- Left side of a robot's control box, with most of its connections. Measure up from the bench and back from the column's rear face.
- A rib on the column, which reaches 13 back behind this part, and the floor take M3 screws at 7.5 back, 149 and 270 up, and at 40 back, 13 up.
- The rear cover's outer face is 77 back up to 235, and 179 back above that. Its M3 screws enter this part 8 in from the side's outer face, at 25, 120, 215 and 264 up.
- A housing starts at 294.2 up.
- To fit: one 25-pin and three nine-pin D sockets (screws 47 and 25 apart); selector 20 x 21; mains switch 13 x 19.2; mains inlet 20 x 27.5; four 16 mm round positions, one of them spare; one 12 mm socket. The snap-in parts suit thin sheet.
- Mains cores must be held away from signal leads, and the panel earthed.
- Plugs are pushed in and pulled by hand.
- 400 a year, indoors.

The box is deeper above 235, so the side is an L. I cut it from 1.2 mm steel, which the snap-in parts grip, and the laser makes every opening in the same run. Two flanges, 13 wide, turn in along the rear edges. They stiffen the panel against plugging and carry four clinch nuts for the rear cover.

The wide upper part takes a row at 263.5 up: a nine-pin socket, mains switch, selector and 25-pin socket. The other two nine-pin sockets follow below at 19.5 pitch, which leaves 7 mm between their bodies. The four 16 mm positions stand in a block at 158 and 183, and the mains inlet is alone at 50.

The switch is easy to reach there but sits among signal leads. The lower flange therefore has two holes for studs, at 150 and 190, whose clips hold the sleeved mains cores. A third hole at 82 takes the earth stud. Powder coat goes on with the studs masked.

The model, in CadQuery:

```python
"""Connector panel, where it stands in the robot: z is up from the bench, y back from the front of the base, with the column's rear face at y = 182, and x is 0 in the middle of column and control box."""

import math
import cadquery as cq

SHEET = 1.2  # all covers
BEND = 1.2  # inside radius
PLATE = 10  # thickness of the floor plate
CLINCH_HOLE = 4.2
COVER_HOLE = 3.8
FOOT_H = 8
FLOOR_MID = FOOT_H + PLATE / 2
SKIRT = 6  # lower edge of the covers
HALF = 52  # half width of column, control box and housing
COLUMN_REAR = 182
COLUMN_TOP = 294
BOX_REAR, OVERHANG_REAR, OVERHANG_Z, BOX_TOP = 259, 361, 235, COLUMN_TOP - 0.3
PANEL_FLANGE = 13
PANEL_RIB_SCREWS = [(189.5, 270), (189.5, 149)]
PANEL_FLOOR_SCREW = (222, FLOOR_MID)
REAR_SCREW_X, REAR_SCREWS = 44, [(BOX_REAR, 25), (BOX_REAR, 120), (BOX_REAR, 215), (OVERHANG_REAR, 264)]
D25_AT, D25_SCREWS = (326, 263.5), 47  # DB-25
D9_AT, D9_SCREWS = [(224, 263.5 - 19.5 * k) for k in range(3)], 25  # DE-9
SELECTOR_AT, SELECTOR_CUT = (277, 263.5), (20, 21)
ROCKER_AT, ROCKER_CUT = (252.5, 263.5), (13, 19.2)
SMALL_SOCKET_AT, ROUND_SOCKET_AT = (222, 205.5), [(235, 183), (235, 158)]
START_AT, BLANK_AT = (207, 183), (207, 158)
INLET_AT, INLET_CUT = (232.5, 50), (20, 27.5)  # IEC 60320 C14, on end
PANEL_EARTHS = [(-REAR_SCREW_X, 82)]
CLIP_STUDS = [(-REAR_SCREW_X, z) for z in (150, 190)]


def dee(width, height):
    """The outline of a D socket: its ends lean in by 10 degrees."""
    lean = height * math.tan(math.radians(10))
    return [(-width / 2 + lean, -height / 2), (width / 2 - lean, -height / 2), (width / 2, height / 2), (-width / 2, height / 2)]


def flange(rear, z0, z1):
    """A flange on a rear edge, with its bend and a strip of the side."""
    x, y, outside = -HALF, rear - SHEET, BEND + SHEET
    return (
        cq.Workplane("XY", origin=(0, 0, z0))
        .moveTo(x + PANEL_FLANGE, y)
        .lineTo(x + outside, y)
        .tangentArcPoint((x, y - outside), relative=False)
        .lineTo(x, rear - 10)
        .lineTo(x + SHEET, rear - 10)
        .lineTo(x + SHEET, y - outside)
        .tangentArcPoint((x + outside, y - SHEET), relative=False)
        .lineTo(x + PANEL_FLANGE, y - SHEET)
        .close()
        .extrude(z1 - z0)
    )


D_SOCKETS = [(D25_AT, D25_SCREWS)] + [(at, D9_SCREWS) for at in D9_AT]
JACK_SCREWS = [(y + side * screws / 2, z) for (y, z), screws in D_SOCKETS for side in (-1, 1)]

# An L-shaped side of the control box, with a flange on each rear edge
side_face = cq.Workplane("YZ", origin=(-HALF, 0, 0))
lower, upper = BOX_REAR - 2 * SHEET - BEND, OVERHANG_REAR - 2 * SHEET - BEND
panel = (
    side_face.polyline([
        (COLUMN_REAR + 0.5, SKIRT),
        (lower, SKIRT),
        (lower, OVERHANG_Z),
        (upper, OVERHANG_Z),
        (upper, BOX_TOP),
        (COLUMN_REAR + 0.5, BOX_TOP),
    ])
    .close()
    .extrude(SHEET)
    .edges("|X")
    .edges(cq.selectors.NearestToPointSelector((-HALF + SHEET / 2, lower, OVERHANG_Z)))
    .fillet(0.6)
    .union(flange(BOX_REAR, SKIRT, OVERHANG_Z - 2))
    .union(flange(OVERHANG_REAR, OVERHANG_Z + 3, BOX_TOP))
)

for at, screws in D_SOCKETS:
    socket = (
        cq.Workplane("YZ", origin=(-HALF, *at))
        .polyline(dee(screws - 4.5, 11.4))
        .close()
        .extrude(SHEET)
        .edges("|X")
        .fillet(3)
    )
    panel = panel.cut(socket)  # IEC 60807-3, mounted from behind

for at, cut in ((SELECTOR_AT, SELECTOR_CUT), (ROCKER_AT, ROCKER_CUT), (INLET_AT, INLET_CUT)):
    opening = cq.Workplane("YZ", origin=(-HALF, *at)).rect(*cut).extrude(SHEET).edges("|X").fillet(0.3)
    panel = panel.cut(opening)

# Round holes in the side
for points, d in (
    ([*PANEL_RIB_SCREWS, PANEL_FLOOR_SCREW], COVER_HOLE),
    (JACK_SCREWS, 3.2),
    ([*ROUND_SOCKET_AT, START_AT, BLANK_AT], 16.2),
    ([SMALL_SOCKET_AT], 12.2),
):
    holes = cq.Workplane("YZ", origin=(-HALF, 0, 0)).pushPoints(points).circle(d / 2).extrude(SHEET)
    panel = panel.cut(holes)

# Round holes in the flanges
for y, z in REAR_SCREWS:
    hole = cq.Workplane("XZ", origin=(-REAR_SCREW_X, y - SHEET, z)).circle(CLINCH_HOLE / 2).extrude(SHEET)
    panel = panel.cut(hole)
for points, d in ((PANEL_EARTHS, 4), (CLIP_STUDS, 3)):  # studs for the earth and the cable clips
    holes = cq.Workplane("XZ", origin=(0, BOX_REAR - SHEET, 0)).pushPoints(points).circle(d / 2).extrude(SHEET)
    panel = panel.cut(holes)

result = panel
```
